- Lights both eyes of a toy robot evenly, from blue LEDs on a board behind the face.
- Datum: middle of the board's front face; x sideways, z up, distances forward.
- In front is a black mask 1.5 mm thick, its back curved to R87.1 about a vertical axis 69 mm behind the datum. A dark visor touches the mask's front.
- Each eye, centred at x ±17.2, is pierced by two U-shaped brackets, 21.4 mm wide overall with 4.1 mm bars and 2.5 mm between them, and by two dots: 4.2 mm at x ±16.2, z 3.2 and 3.4 mm at x ±19, z −2.5.
- A receiver's shade stands between the eyes: x ±4.3, z −2.7 to 9.1.
- Posts leave 58.5 mm of width.
- The board is bare at x ±6 to ±7, z −4 to 8, and may be touched there.
- Indoor toy; 100,000 a year.

One piece should fill eight openings and need no fastener of its own. I mould it in blue PC, which passes light and is tough.

A curved plate, 57.6 x 24.4 x 1.2 mm, lies against the mask's back at R87.1. The brackets and dots stand 1.3 mm proud of it, so they end 0.2 mm short of the visor and can't lift it. They are 0.1 mm smaller all round than their openings.

The plate's back is frosted. With the LEDs' board some 17 mm behind it at the middle, the light spreads before it reaches the marks.

Two blades, 1 mm thick at their tips, run back from the plate and end 0.05 mm from the board, which thus keeps the lens in the mask. An opening of 8.9 x 12.1 mm clears the receiver's shade by at least 0.1 mm a side; the plate runs on above and below it and joins the two eyes.

CAD program (CadQuery, mm):

```python
"""Eye lens. A frosted plate whose raised marks fill the mask's eyes; the eye board holds it down by two blades.

Forward is -y. The brief's datum, the middle of the board's front face, lies here at x 0, y -18, z 0.8.
"""

import math
import cadquery as cq

RIB = 1.2
RIB_DRAFT = 0.6
PLAY = 0.15  # a side, in moulded bearings and pockets
FACE_R = 92
FACE_Y = -41
EYE_X, EYE_Z, EYE, EYE_BAR, EYE_GAP = 17.2, 0.8, 21.4, 4.1, 2.5
EYE_DOTS = [(16.2, 4, 4.2), (19, -1.7, 3.4)]  # x, z, diameter
VISOR_BACK_R = 88.6
MASK_THICK = 1.5
LENS_THICK = 1.2
MASK_RIM_Y = -18
RECEIVER_Z, RECEIVER_POCKET = 6, (-3.1, 3.1, -6.7, 2.7)
FACE_CENTRE = FACE_Y + FACE_R
MASK_BACK_R = VISOR_BACK_R - MASK_THICK

FRONT = cq.Workplane("XZ", origin=(0, -15, 0))
DEPTH = -15 - (FACE_Y - 2)


def receiver_outline(by=0):
    x0, x1, z0, z1 = RECEIVER_POCKET
    return (
        cq.Workplane("XZ", origin=(0, MASK_RIM_Y, 0))
        .moveTo((x0 + x1) / 2, RECEIVER_Z + (z0 + z1) / 2)
        .rect(x1 - x0 + 2 * by, z1 - z0 + 2 * by)
        .extrude(MASK_RIM_Y - FACE_Y)
        .edges("|Y")
        .fillet(by + 0.3)
    )


def curved(body, outer_r, inner_r):
    """A front outline cut from a shell that is concentric with the face."""
    shell = cq.Workplane("XY", origin=(0, FACE_CENTRE, -30)).circle(outer_r).circle(inner_r).extrude(60)
    return body.intersect(shell)


def eye_marks(by=0):
    """The left eye: two brackets and two dots."""
    h, inner, gap = EYE / 2 - by, EYE / 2 - EYE_BAR + by, EYE_GAP / 2 + by
    bracket = (
        FRONT.center(EYE_X, EYE_Z)
        .polyline([(h, h), (-h, h), (-h, gap), (-inner, gap), (-inner, inner), (inner, inner), (inner, gap), (h, gap)])
        .close()
        .extrude(DEPTH)
        .edges("|Y and (>Z or <Z)")
        .fillet(0.6 - by)
    )
    marks = [bracket, bracket.rotate((EYE_X, 0, EYE_Z), (EYE_X, 1, EYE_Z), 180)]
    return marks + [FRONT.moveTo(x, z).circle(d / 2 - by).extrude(DEPTH) for x, z, d in EYE_DOTS]


half = EYE_X + EYE / 2 + 0.9
plate = FRONT.moveTo(0, EYE_Z).rect(2 * half, EYE + 3).extrude(DEPTH).edges("|Y").fillet(1.5)
piece = curved(plate, MASK_BACK_R, MASK_BACK_R - LENS_THICK)

for mark in eye_marks(0.1):
    mark = curved(mark, VISOR_BACK_R - 0.2, MASK_BACK_R - 0.5)
    piece = piece.union(mark).union(mark.mirror("YZ"))

# The blades thicken from the tip at the rim towards the plate
length = MASK_RIM_Y - 0.05 - FACE_Y
grow = length * math.tan(math.radians(RIB_DRAFT))
blade = (
    cq.Workplane("XY")
    .wedge(1 + 2 * grow, length, 12 + 2 * grow, grow, grow, 1 + grow, 12 + grow, centered=False)
    .translate((6 - grow, FACE_Y, EYE_Z - 4 - grow))
    .intersect(cq.Workplane("XY", origin=(0, FACE_CENTRE, -30)).circle(MASK_BACK_R - 0.5).extrude(60))
)
piece = piece.union(blade).union(blade.mirror("YZ"))

result = piece.cut(receiver_outline(RIB + PLAY))
```
